This part keeps the battery of a robotic mower down in its cradle, also when the machine is turned over to change blades. The pack measures 75 x 104 x 44 mm and weighs 0.8 kg, so it hangs with 8 N, plus jolts. Take the tips of four chassis bosses as the datum: they stand at ±47 mm along the pack's short side and ±38 mm along its long side, each cored for a 4.2 mm thread-forming screw. The pack's top lies 12 mm above them and carries a sponge pad, 60 x 90 x 3 mm, to be squeezed to 2 mm. Cables leave a space 25 mm high above the bosses and 120 mm wide along the pack's long side. The place is dry and sealed, and 40,000 are needed a year.

The sponge sets the main height. With the pack's top at 12 mm, a ceiling at 14 mm leaves the pad its 2 mm.

I make a shallow lid that reaches down round the pack's top, so it also holds the pack sideways. It has 0.5 mm of room per side at the mouth and about 0.25 mm at the ceiling, which is the mould's draft. Walls are 2.5 mm and the roof is 3 mm.

The sponge presses on the middle of a wide roof that is held only at its edges. Six crossing ribs, 1.8 mm thick, therefore stand 4 mm proud of it. The total height is 21 mm, under the cables.

Two 3 mm strips run out past the sides to the four bosses, with 4.7 mm holes. The roof's main load is the sponge's push, not the pack's 8 N. Soft EPDM sponge squeezed by a third gives about 0.03 N/mm², so 60 x 90 x 0.03 = 162 N, or some 40 N per screw. With that pressure over the whole ceiling and no ribs, a 3 mm plate of PP-GF30 (5000 N/mm²) resting on its edges would bend 0.077 x 0.03 x 75.5⁴ / (5000 x 3³) = 0.56 mm. The push never lets up, though, and creep leaves PP-GF30 about half that stiffness, so the bare plate would end at 1.1 mm, more than the sponge's 1 mm of squeeze. The ribs prevent this: each slanting row has one every 21 mm, and a strip of roof that wide has a second moment of area of about 130 mm⁴ with its rib, against 47 without. That leaves some 0.4 mm, and the sponge stays squeezed. PP-GF30 is therefore stiff enough, and cheap, and one moulding with a straight pull gives lid, ribs and ears together.

The part in FreeCAD (millimetres):

```python
"""Battery holder."""

import math
import FreeCAD as App
import Part
from FreeCAD import Vector

COVER = 3  # thickness of the roof and the strips
DRAFT = 1  # degrees
CLEAR = {2.9: 3.3, 3.5: 4, 4.2: 4.7}
BATTERY = (75, 104, 44)
BATTERY_Z = 68
HOLDER_SCREW = (47, 38)
HOLDER_Z = 100
FOAM_FITTED = 2


def tan(degrees):
    return math.tan(math.radians(degrees))


def outline(oblong, z, grow=0.0):
    """A closed wire round the oblong (x0, x1, y0, y1, corner radius) at z, moved outward by grow."""
    x0, x1, y0, y1, r = oblong
    x0, x1, y0, y1 = x0 - grow, x1 + grow, y0 - grow, y1 + grow
    if not r:
        return Part.makePolygon([Vector(x1, y0, z), Vector(x1, y1, z), Vector(x0, y1, z), Vector(x0, y0, z), Vector(x1, y0, z)])
    r += grow
    centres = [(x1 - r, y0 + r, -90), (x1 - r, y1 - r, 0), (x0 + r, y1 - r, 90), (x0 + r, y0 + r, 180)]
    arcs = []
    for x, y, start in centres:
        angles = [math.radians(start + a) for a in (0, 45, 90)]
        arcs.append([Vector(x + r * math.cos(a), y + r * math.sin(a), z) for a in angles])
    edges = []
    for here, then in zip(arcs, arcs[1:] + arcs[:1]):
        edges.append(Part.Arc(*here).toShape())
        edges.append(Part.LineSegment(here[-1], then[0]).toShape())
    return Part.Wire(edges)


def prism(oblong, z0, z1, draft, grow=0.0):
    """The outline, grown, drawn from z0 to z1; it narrows toward z1 by draft."""
    end = grow - abs(z1 - z0) * tan(draft)
    return Part.makeLoft([outline(oblong, z0, grow), outline(oblong, z1, end)], True, True)


def rib(x0, x1, y0, y1, root, tip):
    return prism((x0, x1, y0, y1, 0), root, tip, 0.6)


def corners(x, y):
    return [(a * x, b * y) for a in (1, -1) for b in (1, -1)]


long, wide, high = BATTERY
top, pack = BATTERY_Z + high + FOAM_FITTED - HOLDER_Z, (-long / 2, long / 2, -wide / 2, wide / 2, 4)

holder = prism(pack, 0, top + COVER, DRAFT, grow=3)
strips = [prism((-HOLDER_SCREW[0] - 6, HOLDER_SCREW[0] + 6, y - 7, y + 7, 6), 0, COVER, DRAFT) for y in (HOLDER_SCREW[1], -HOLDER_SCREW[1])]
holder = holder.multiFuse(strips).removeSplitter()
holder = holder.cut(prism(pack, 0, top, DRAFT, grow=0.5))

ribs = [
    rib(-40, 40, -0.9, 0.9, top + 1, top + 7).rotated(Vector(0, 0, 0), Vector(0, 0, 1), a).translated(Vector(0, y, 0))
    for y in (-24, 0, 24)
    for a in (30, -30)
]
holder = holder.multiFuse(ribs).removeSplitter()

holes = [Part.makeCylinder(CLEAR[4.2] / 2, 6, Vector(x, y, -1)) for x, y in corners(*HOLDER_SCREW)]
holder = holder.cut(holes)

result = holder
Part.show(result)
```
